Over a pool cleaner's dirt basket sits a visible lid that swings up 100° by hand, 20,000 a year, from moulds without inclined slides. Measured from the floor midway between the axles (y aft, z up), it hinges about y=116, z=219 on two arms whose feet, centred on x=±34, y=74.1, z=218.5, face forward and 47° upward with four 2.9 mm screws each, 18 × 16 apart; a spring catch grips at y=−112.3, z=160.3 and lets go at 3.5 N m. The lid meets a fixed cowl at a seam through y=76, z=157 that leans 12.5° aft, rests over a deck rising from about z=143 in front to 160, clears a basket top of 150 × 106 at z=200, centred on y=−22, and carries a foam float, bonded into its crown from z=200.4 up, and a curved light, 138 wide, 6.2 high and 17.6 deep, at y=−130, z=176, tilted 14°; it must stay below z=270 and let trapped air out.

The lid is a painted PC-ABS dome with a 2.5 mm wall, tough enough for a piece that is opened at every emptying.

Its front draws in below the light, which gives the fingers an overhang. About 250 mm from the hinge, 3.5 N m takes 14 N to open. Drawn straight up, that waist would be an undercut. I let the whole lid draw forward and 47° upward, the way the arms' feet face, so it lies tilted in its mould and needs no slide there.

The eight screw bosses and their ribs follow the same direction. So does the pocket in the crown, which runs down and aft so that a finger hooks under its rear lip. Three 2.5 mm holes in the pocket's floor let air out. They open nearly 10 mm below the top of the crown's inside, so some 20 cm³ stays beside and behind the pocket, where the float doesn't reach. It lifts with 0.2 N, which matters little to a robot that weighs about 7 N in water.

Three small ribs at the front meet the catch. The light's slot leaves 0.1 mm round it for bonding. It runs 61° off the lid's pull: the mould's halves can shut on each other through most of it, but about the last 0.3 mm of each round end is an undercut. So the mould leaves the last 2 mm at each end closed, and they are milled out before painting; the program draws the finished slot.

A plain rear edge doesn't clear the cowl when the lid swings. At the crown its lower corner turns 29.3 mm from the hinge's axis, and the cowl's upper front edge stands 29.4 mm from it, so the two rub. I therefore cut a step under the lid's rear edge, 1 mm wide and 1 mm deep. The nearest corner then turns at 29.8 mm, which leaves about 0.4 mm between them, and the edge is still 1.5 mm thick. The step faces the mould's core, so it needs no slide.

The part in CadQuery (millimetres):

```python
"""Lid."""

import math
import cadquery as cq

SIDES = (1, -1)
WALL = 2.5
DRAFT = 0.7
LEAST_DRAFT = 0.55
THIN_FILLET = 0.9
PILOT_29 = 2.3
BOSS_29 = 6.2


def lean(height, angle=DRAFT):
    return height * math.tan(math.radians(angle))


def polar(radius, angle, centre=(0, 0)):
    return centre[0] + radius * math.cos(math.radians(angle)), centre[1] + radius * math.sin(math.radians(angle))


DOME_SEAM, DOME_SEAM_LEAN, DOME_GAP, LID_GAP = (76, 157), 12.5, 1.3, 0.25
SLOT_Y, SLOT_SIZE, SLOT_FLOOR = 28, (92, 35), 239
LENS_Y = -129.8
LENS_Z = 176
LENS_TILT = 14
LENS_WIDTH = 138
LENS_HEIGHT = 6.2
LID_TOE, LID_TOE_Z = [(0, -131.4), (30, -131.1), (52, -130.1), (65, -128.8), (77.5, -125.9), (89, -120), (98.5, -111), (108, -100)], 146  # the lid's foot ends in a land, not in a feather edge
LID_PULL = 47  # the lid leaves its mould forward and upward, at this angle from the level
HINGE_X = 34
HINGE_FOOT = (80, 224)
STRIKER = (-112.3, 160.3)
REAR_STEP = 1  # width and depth of the step under the lid's rear edge
LID_WAY = cq.Vector(0, *polar(1, 180 - LID_PULL))
BODY_NET = [
    [(0, -235, 60), (50, -235, 60), (100, -234, 60), (138, -234, 60), (168, -234, 60), (188, -232, 60), (192, -215, 60), (193, -200, 60)],
    [(0, -233, 96), (50, -233, 96), (100, -232, 96), (138, -232, 97), (168, -231, 98), (187, -229, 98), (191, -213, 92), (193, -194, 60)],
    [(0, -229, 120), (50, -229, 120), (100, -227, 119), (138, -228, 122), (168, -229, 126), (186, -225, 126), (190, -208, 114), (193, -186, 60)],
    [(0, -219, 134), (50, -219, 134), (100, -216, 132), (138, -216, 139), (167, -221, 153), (186, -216, 149), (189, -200, 132), (193, -178, 60)],
    [(0, -196, 137), (50, -196, 137), (100, -194, 135), (138, -192, 150), (165, -194, 172), (186, -192, 165), (189, -183, 147), (193, -169, 60)],
    [(0, -165, 141), (50, -165, 141), (100, -163, 139), (138, -160, 154), (165, -159, 176), (186, -159, 171), (189, -159, 153), (193, -159, 60)],
    [(0, -130, 143), (50, -130, 143), (100, -128, 141), (138, -126, 150), (165, -124, 169), (186, -125, 165), (189, -128, 147), (193, -135, 60)],
    [(0, -95, 143), (50, -95, 143), (100, -95, 140), (136, -95, 140), (162, -94, 149), (186, -95, 146), (189, -97, 128), (193, -105, 60)],
    [(0, -68, 142), (50, -68, 142), (100, -68, 140), (130, -68, 139), (150, -68, 138), (163, -68, 137), (165, -70, 118), (168, -72, 60)],
    [(0, -30, 144), (50, -30, 144), (100, -30, 142), (130, -30, 141), (148, -30, 141), (160, -30, 141), (161, -30, 122), (164, -30, 60)],
    [(0, 20, 151), (50, 20, 151), (100, 20, 149), (130, 20, 148), (152, 20, 148), (164, 20, 148), (165, 20, 130), (168, 20, 60)],
    [(0, 70, 159), (50, 70, 159), (100, 70, 158), (135, 70, 158), (163, 70, 159), (178, 70, 159), (179, 70, 140), (183, 70, 60)],
    [(0, 115, 166), (50, 115, 166), (100, 115, 166), (138, 115, 168), (168, 115, 171), (187, 115, 171), (189, 115, 152), (193, 115, 60)],
    [(0, 160, 174), (50, 160, 175), (95, 160, 178), (138, 160, 177), (168, 160, 178), (187, 160, 178), (189, 158, 159), (193, 150, 60)],
    [(0, 200, 170), (50, 195, 176), (92, 190, 191), (138, 192, 183), (168, 193, 181), (187, 193, 180), (189, 186, 158), (193, 172, 60)],
    [(0, 229, 152), (50, 221, 160), (92, 205, 188), (138, 208, 182), (168, 210, 180), (188, 211, 179), (190, 202, 156), (193, 184, 60)],
    [(0, 238, 143), (50, 230, 144), (92, 214, 160), (138, 216, 156), (168, 218, 152), (189, 218, 151), (191, 209, 140), (193, 196, 60)],
    [(0, 243, 60), (50, 243, 60), (92, 243, 60), (138, 238, 60), (168, 233, 60), (190, 228, 60), (192, 218, 60), (193, 208, 60)],
]
DOME_NET = [
    [(0, -176, 115), (50, -176, 115), (102, -168, 115), (120, -130, 115), (128, -102, 115), (131, -88, 115)],
    [(0, -138, 141), (46, -138, 141), (94, -132, 141), (113, -102, 137), (124, -82, 129), (131, -76, 115)],
    [(0, -114, 152), (42, -113, 152), (85, -101, 153), (105, -78, 150), (123, -64, 137), (131, -63, 115)],
    [(0, -120, 164), (41, -119, 165), (82, -101, 168), (100, -68, 164), (121, -52, 143), (131, -51, 115)],
    [(0, -131, 174), (41, -129, 175), (83, -109, 180), (99, -62, 176), (121, -41, 149), (131, -39, 115)],
    [(0, -123, 189), (39, -121, 189), (79, -99, 193), (97, -53, 187), (120, -29, 155), (131, -26, 115)],
    [(0, -96, 216), (36, -94, 216), (75, -76, 213), (95, -38, 198), (119, -15, 161), (131, -12, 115)],
    [(0, -54, 240), (34, -53, 239), (72, -42, 233), (93, -15, 208), (118, 2, 166), (130, 6, 115)],
    [(0, 0, 250), (33, 0, 250), (69, 4, 245), (90, 16, 213), (114, 26, 169), (128, 30, 115)],
    [(0, 60, 250), (32, 60, 250), (67, 60, 247), (85, 60, 214), (107, 60, 171), (122, 60, 115)],
    [(0, 115, 235), (30, 115, 234), (62, 113, 232), (76, 111, 205), (93, 109, 171), (110, 107, 115)],
    [(0, 168, 205), (24, 168, 204), (48, 166, 202), (60, 163, 188), (72, 160, 167), (88, 155, 115)],
    [(0, 210, 172), (16, 210, 172), (32, 208, 171), (42, 204, 164), (52, 200, 152), (65, 192, 115)],
    [(0, 229, 152), (10, 229, 152), (21, 228, 151), (30, 224, 147), (38, 219, 139), (47, 213, 115)],
    [(0, 238, 115), (9, 238, 115), (18, 237, 115), (26, 234, 115), (33, 229, 115), (38, 224, 115)],
]


def finer(points):
    """Halves the steps of a cubic B-spline's control polygon."""
    out = [points[0]]
    for before, point, after in zip(points, points[1:], points[2:]):
        out += [(before + point) / 2, (before + point * 6 + after) / 8]
    return out + [(points[-2] + points[-1]) / 2, points[-1]]


def hull(net, wall=0.0):
    """The solid under a sculpted surface, closed by a flat back. With a wall, the room inside it."""
    rows = [[cq.Vector(-x, y, z) for x, y, z in row[:0:-1]] + [cq.Vector(*p) for p in row] for row in net]
    for _ in range(4):
        rows = list(zip(*(finer(row) for row in rows)))
    last, end, back = len(rows) - 1, len(rows[0]) - 1, rows[0][0].z - wall

    def normal(i, j):
        return (rows[i][min(j + 1, end)] - rows[i][max(j - 1, 0)]).cross(rows[min(i + 1, last)][j] - rows[max(i - 1, 0)][j]).normalized()

    inward = -wall if normal(last // 2, end // 2).z > 0 else wall

    def point(i, j):
        p = rows[i][j] + normal(i, j) * inward
        return cq.Vector(p.x, p.y, back) if i in (0, last) or j in (0, end) else p

    face = cq.Face.makeSplineApprox([[point(i, j) for j in range(end + 1)] for i in range(last + 1)], tol=0.03, minDeg=3, maxDeg=3)
    shell = cq.Shell.makeShell([face, cq.Face.makeFromWires(face.outerWire())])
    return cq.Workplane(obj=cq.Solid.makeSolid(shell))


def openings(body):
    """The edges round the openings in a body's sculpted face."""
    face = max(body.faces("%BSPLINE").vals(), key=lambda f: f.Area())
    return [edge for wire in face.innerWires() for edge in wire.Edges()]


def behind_seam(offset):
    """All that lies aft of the seam between lid and cowl."""
    y, z = DOME_SEAM
    outline = [(y + offset + lean(h - z, DOME_SEAM_LEAN), h) for h in (100, 400)] + [(400, 400), (400, 100)]
    return cq.Workplane("YZ").polyline(outline).close().extrude(200, both=True)


def along_lid(y, z, way=LID_WAY):
    """A workplane at y, z whose normal is the lid's pull."""
    return cq.Workplane(cq.Plane((0, y, z), (1, 0, 0), way))


def lid_slot(wall):
    """The pocket in the lid's crown; it runs down and aft, so that a finger hooks under its rear lip."""
    width, length = SLOT_SIZE
    outline = (
        cq.Sketch()
        .rect(width + 2 * wall + 0.5, length * LID_WAY.z + 2 * wall + 0.5)
        .vertices()
        .fillet(4 + wall)
    )
    above_floor = cq.Workplane("XY", origin=(0, SLOT_Y, SLOT_FLOOR - wall)).box(200, 200, 100, centered=(True, True, False))
    return (
        along_lid(SLOT_Y, 249, LID_WAY * -1)
        .workplane(offset=-20)
        .placeSketch(outline)
        .extrude(55, taper=DRAFT)
        .intersect(above_floor)
        .faces("<Z")
        .edges()
        .fillet(THIN_FILLET)
    )


FOOT_PITCH, FOOT_ROWS = 18, 16
FOOT_SCREWS = [(side * FOOT_PITCH / 2, y) for side in SIDES for y in (0, -FOOT_ROWS)]
ARM_SCREWS = [(s * HINGE_X + x, y) for s in SIDES for x, y in FOOT_SCREWS]
ARM_RIBS = [(s * HINGE_X + side * FOOT_PITCH / 2, -FOOT_ROWS / 2) for s in SIDES for side in SIDES]


def arm_cones(start, d, length, draft):
    """A drafted cone at each of the hinge arms' screws."""
    cone = cq.Solid.makeCone(d / 2, d / 2 - lean(length, draft), length)
    return (
        along_lid(*HINGE_FOOT)
        .workplane(offset=start)
        .pushPoints(ARM_SCREWS)
        .eachpoint(lambda place: cone.moved(place), useLocalCoordinates=True)
    )


def striker():  # a rib on the lid's waist; the catch holds on its upper ramp and is led on by the lower one
    ramps = (
        cq.Workplane("YZ")
        .polyline([STRIKER, polar(14, 181 - LID_PULL, STRIKER), (-120, 156), (-115.8, 151.5)])
        .close()
        .extrude(2, both=True)
    )
    rib = along_lid(*STRIKER, LID_WAY * -1).workplane(offset=-15).rect(1.7, 30).extrude(21, taper=DRAFT)
    return ramps.intersect(rib)


def before_lid():
    """All that lies ahead of the land on the lid's foot."""
    edge = [(-x, y) for x, y in LID_TOE[:0:-1]] + LID_TOE
    return (
        cq.Workplane("XY", origin=(0, 0, LID_TOE_Z))
        .spline(edge)
        .lineTo(150, edge[-1][1])
        .lineTo(150, -200)
        .lineTo(-150, -200)
        .lineTo(-150, edge[0][1])
        .close()
        .extrude(-40)
    )


def lid_outside():
    return hull(DOME_NET).cut(lid_slot(0)).cut(before_lid())


def lid_room():
    room = hull(DOME_NET, WALL).cut(lid_slot(2.2))
    room = room.newObject(openings(room)).fillet(THIN_FILLET)
    room = room.cut(arm_cones(0, BOSS_29, 38, -DRAFT))
    ribs = (
        along_lid(*HINGE_FOOT)
        .workplane(offset=1)
        .pushPoints(ARM_RIBS)
        .rect(1.4, FOOT_ROWS)
        .extrude(36, taper=-LEAST_DRAFT)
    )
    room = room.cut(ribs).union(arm_cones(-1, PILOT_29 + 0.1, 14, LEAST_DRAFT))
    vents = (  # air vents
        along_lid(SLOT_Y + 6, SLOT_FLOOR)
        .workplane(offset=-7)
        .pushPoints([(x, 0) for x in (-12, 0, 12)])
        .circle(2.5 / 2)
        .extrude(10)
    )
    room = room.union(vents)
    for x in (-9, 0, 9):
        room = room.cut(striker().translate((x, 0, 0)))
    # the step under the rear edge, which clears the cowl as the lid swings
    step = hull(DOME_NET, WALL - REAR_STEP).intersect(behind_seam(-DOME_GAP / 2 - REAR_STEP))
    deck = hull(BODY_NET).translate((0, 0, LID_GAP))
    return room.union(step).union(behind_seam(-DOME_GAP / 2)).union(deck)


def lens_slot(play=0.1):  # as finished; the mould leaves the last 2 at each end closed, and they are milled out
    return (
        cq.Workplane("XZ", origin=(0, -120, 0))
        .slot2D(LENS_WIDTH + 2 * play, LENS_HEIGHT + 2 * play)
        .extrude(-155)
        .rotate((0, 0, 0), (1, 0, 0), LENS_TILT)
        .translate((0, LENS_Y, LENS_Z))
    )


result = lid_outside().cut(lid_room()).cut(lens_slot())
```
